- Ends the outward stroke of a slide on a robot's beam. A fitter moves it along the beam at each mould change.
- Beam: its back has a lengthwise T-slot, 6.2 mm wide at the mouth, for M6 slot nuts. Datum is the slot's middle on that face.
- A second slot runs parallel, 56 mm away, and carries the same kind of stop.
- Absorber: M14 × 1.5 with a lock nut, body 67 mm long. Its axis is parallel to the beam, 58 mm out from the datum.
- Blow: 15 kg at 0.4 m/s, with a cylinder still pushing 240 N, stopped within 12 mm.
- The stop must not creep along the slot.
- Two per robot, 600 a year.

Stopping the slide takes 1.2 J of motion and 240 N × 12 mm = 2.9 J of push. Over 12 mm that is a mean 340 N, acting 58 mm out from the beam.

An angle suits that: a 16 mm upright with the M14 thread right through it, and a 10 mm foot, 58 mm long. The foot runs away from the blow, so the push presses its far end onto the beam. At its root the upright sees 340 N × 48 mm on a 34 × 16 mm section, or 11 MPa.

Two M6 screws clamp the foot to slot nuts. At 5 kN each and a friction of 0.15 they resist 1.5 kN along the slot. Loosened, the stop slides to a new place.

It is 34 mm wide, which leaves 22 mm to a stop in the next slot. Milled from 6061-T6 plate.

The part in CadQuery (millimetres):

```python
"""Kick stop. Slides in a T-slot of the beam's back. Origin on the beam, in the face that looks at the oncoming slide; the foot runs to +y."""

import cadquery as cq

CLEAR = {3: 3.4, 4: 4.5, 5: 5.5, 6: 6.6, 8: 9, 10: 11, 16: 17.5}
KICK_ABSORBER_OUT = 58
MOUNT, MOUNT_FOOT, MOUNT_BOLTS = (70, 16, 34), (10, 58), (30, 49)

(reach, thick, high), (foot, long) = MOUNT, MOUNT_FOOT
stop = (
    cq.Workplane("XY")
    .polyline([(0, 0), (0, long), (-foot, long), (-foot, thick), (-reach, thick), (-reach, 0)])
    .close()
    .extrude(high / 2, both=True)
)
stop = stop.edges(cq.selectors.NearestToPointSelector((-foot, thick, 0))).fillet(6.5)
stop = stop.edges("|Z and <X").fillet(2)
stop = stop.faces(">Y").edges("<X").fillet(2)

stop = (
    stop.copyWorkplane(cq.Workplane("YZ"))
    .pushPoints([(y, 0) for y in MOUNT_BOLTS])
    .circle(CLEAR[6] / 2)
    .cutBlind(-foot)
)
stop = (
    stop.copyWorkplane(cq.Workplane("XZ"))
    .pushPoints([(-KICK_ABSORBER_OUT, 0)])
    .circle(14 / 2)
    .cutBlind(-thick)
)

result = stop
```
